- Job: a pocket for one fork-truck tine, so that a 640 kg machine can be lifted. Two pockets in line share a tine.
- The tine is 150 mm wide and 50 mm thick, and slides in level.
- Datum: midway between two M10 threads, 210 mm apart, in a flat steel face. The tine passes between them, at right angles to the line that joins them.
- A 3 mm deck beside the pocket raises the tine's lowest path by that much.
- Room along the tine: 26 mm on one side of the screw line and 29 mm on the other. Height: 120 mm above the face.
- Load: 2.4 kN upward, half again above an even share.
- It must come off with hand tools and be easy for a driver to see.
- 1,200 a year.

A strap folded into a hat section makes the pocket in one piece. It is laser-cut from 4.76 mm S235, 50 mm wide to suit the room, and folded four times with a 5 mm inside radius.

The opening is 162 mm wide and 65 mm high. That leaves 6 mm at each side of the tine and about 12 mm above it once the deck is taken off.

The tabs are the weak place. Each leg pulls up with 1.2 kN, 21 mm from its screw, so the tab bends with 25 N m. Across the 11 mm hole, 39 mm of strap remain, and the stress is about 170 MPa, against a yield of 235.

The two holes are drilled after folding, because four bends would add their errors to a 210 mm pitch cut in the flat. Yellow powder coat makes the pocket plain to the driver.

The model, in CadQuery:

```python
"""Fork loop. A hat section that a fork truck's tine passes through."""

import math
import cadquery as cq

CLEARANCE = {4: 4.5, 6: 6.6, 8: 9, 10: 11, 12: 13.5}
STRAP_T = 4.76
LOOP_L, LOOP_H, LOOP_W, LOOP_TAB, LOOP_R, LOOP_SCREWS = 172, 70, 50, 32, 5, 210
LOOP_HOLES = [(s * LOOP_SCREWS / 2, 0) for s in (-1, 1)]

inner, outer, end = LOOP_L / 2 - STRAP_T, LOOP_L / 2, LOOP_L / 2 + LOOP_TAB
half = [(inner, LOOP_H - STRAP_T), (inner, 0), (end, 0), (end, STRAP_T), (outer, STRAP_T), (outer, LOOP_H)]
part = (
    cq.Workplane("XZ")
    .polyline(half + [(-x, z) for x, z in half[::-1]])
    .close()
    .extrude(LOOP_W / 2, both=True)
)
for bends, radius in (((half[0], half[4]), LOOP_R), ((half[1], half[5]), LOOP_R + STRAP_T)):
    part = (
        part.edges("|Y")
        .filter(lambda e: any(math.dist((abs(e.Center().x), e.Center().z), p) < 1e-3 for p in bends))
        .fillet(radius)
    )

result = (
    part.copyWorkplane(cq.Workplane("XY", origin=(0, 0, STRAP_T)))
    .pushPoints(LOOP_HOLES)
    .hole(CLEARANCE[10], STRAP_T)
)
```
